When a breaker opens on a fault, the arc's foot must leave the fixed silver tip quickly and move under a stack of steel plates that puts it out. Design the piece that leads it there; one per pole, 300,000 a year.

Datum: the outer edge of the tip, at the top face of the copper strap that carries it. The tip is 8 mm wide and 2 mm high. The strap is 18 mm wide and flat to 4.8 mm out, then curves up with a 4 mm radius. The end of a screw sits in the strap 2.5 mm out, and the arc must not burn it. The lowest plate's underside is 6.5 mm above the strap at 3.5 mm out, and 8 mm above it at 8 mm out. A gas plate begins 8.4 mm out, from 6.4 mm up.

Faults reach 25 kA for a few milliseconds.

The runner carries current only while an arc burns, so it need not be copper. Low-carbon steel stands the arc's foot better and draws the arc along by its magnetism. Copper plating lets it be brazed to the strap.

It is a strip 12 mm wide and 1.5 thick. It starts 0.2 mm from the tip, a gap the arc steps over easily, and lies flat over the end of the screw. That flat is also the brazed joint. From about 4 mm out it turns up at 45 degrees, with an inside radius equal to its thickness. This lifts it clear of the strap's own curve and points the arc at the plates.

The end stands about 4 mm above the strap. It stays under both the lowest plate and the gas plate. One blank with one bend comes easily from a die.

The part in CadQuery (millimetres):

```python
"""Arc runner. It leads the arc's root off the fixed tip, over the strap's screw and under the splitters.

The datum, the tip's outer edge at the strap's top face, lies at y = 44, z = 11; y runs outward and z up.
"""

import math

import cadquery as cq

SEAT = 7
STRAP_T = 4
CONTACT_Y = 40
TIP_L = 8
RUNNER_W, RUNNER_Z = 12, SEAT + STRAP_T + 0.75
RUNNER_PATH = [(CONTACT_Y + TIP_L / 2 + 0.2, RUNNER_Z), (49, RUNNER_Z), (52, RUNNER_Z + 3)]
SHEET = 1.5

(start_y, start_z), (bend_y, bend_z), (end_y, end_z) = RUNNER_PATH
half = SHEET / 2
slope = math.atan2(end_z - bend_z, end_y - bend_y)
miter = half * math.tan(slope / 2)
end_dy, end_dz = half * math.sin(slope), half * math.cos(slope)

outer_corner = (bend_y + miter, bend_z - half)
inner_corner = (bend_y - miter, bend_z + half)

# The strip with a sharp bend, then the inside and outside radii of the bend
runner = (
    cq.Workplane("YZ")
    .polyline(
        [
            (start_y, start_z - half),
            outer_corner,
            (end_y + end_dy, end_z - end_dz),
            (end_y - end_dy, end_z + end_dz),
            inner_corner,
            (start_y, start_z + half),
        ]
    )
    .close()
    .extrude(RUNNER_W / 2, both=True)
    .edges(cq.selectors.NearestToPointSelector((0, *inner_corner)))
    .fillet(SHEET)
    .edges(cq.selectors.NearestToPointSelector((0, *outer_corner)))
    .fillet(2 * SHEET)
)

result = runner
```
